A 134.2 kHz antenna reads the tag on a wafer carrier through the top of a steel console hood. Design the piece that closes the hood's opening and holds the antenna.

Datum: the centre of the opening, on the hood's upper face. The hood is 1.21 mm steel. Its opening is 158.4 x 63.4 mm, with six 3.4 mm screw holes at x = -60, 0 and 60, y = ±37. Underneath there is 206 mm of clear width, 42.5 mm from the centre to the hood's rear edge, and 15 mm of height above a frame rail near that edge.

The antenna is 70 x 26 x 14 mm and weighs 60 g. It has two M3 threads 13 mm apart in x, centred at y = -4.5, and must sit close under the surface. The top gets wiped with diluted isopropanol and should leave no ledge. We build 30 a year.

Steel over the antenna would shield it, so this piece must be plastic. Black acetal stands up to the isopropanol and mills cleanly. At 30 a year, plate on a mill needs no mould.

It goes in from below. A 158 x 63 mm raised field fills the opening with 0.2 mm of play all round and stands 1.21 mm high, so it finishes level with the hood. Behind it a flange of 170 x 84 mm overlaps the steel and takes the six screws. It ends 0.5 mm short of the hood's rear edge.

The flange is 7 mm thick, so an M3 x 8 screw through the sheet finds nearly 7 mm of thread in the plastic, and no nuts are needed. That also stays well within the 15 mm over the rail.

Two countersunk screws from above hold the antenna against the underside, with their heads flush with the wiped surface.

CAD program (CadQuery, mm):

```python
"""Antenna window."""

import cadquery as cq

BOTH = (-1, 1)

SHEET = 1.21
CLEAR = {2.5: 2.9, 3: 3.4, 4: 4.5, 5: 5.5, 6: 6.6, 8: 9}
WINDOW_W, WINDOW_D, WINDOW_Y, WINDOW_T = 158, 63, -235.5, 7
WINDOW_FLANGE = (170, 84)
WINDOW_SCREWS = [(x, s * 37) for s in BOTH for x in (-60, 0, 60)]
ANTENNA_SCREWS = [(s * 6.5, -240 - WINDOW_Y) for s in BOTH]


window = (
    cq.Workplane("XY")
    .rect(WINDOW_W, WINDOW_D)
    .extrude(-SHEET)
    .edges("|Z")
    .fillet(0.5)
)
flange = (
    cq.Workplane("XY", origin=(0, 0, -SHEET))
    .rect(*WINDOW_FLANGE)
    .extrude(-WINDOW_T)
    .edges("|Z")
    .fillet(3)
)

result = (
    flange.union(window)
    .copyWorkplane(cq.Workplane("XY"))
    .pushPoints(WINDOW_SCREWS)
    .hole(3)
    .copyWorkplane(cq.Workplane("XY"))
    .pushPoints(ANTENNA_SCREWS)
    .cskHole(CLEAR[3], 2 * 1.12 * 3, 90)  # ISO 10642 heads
)
```
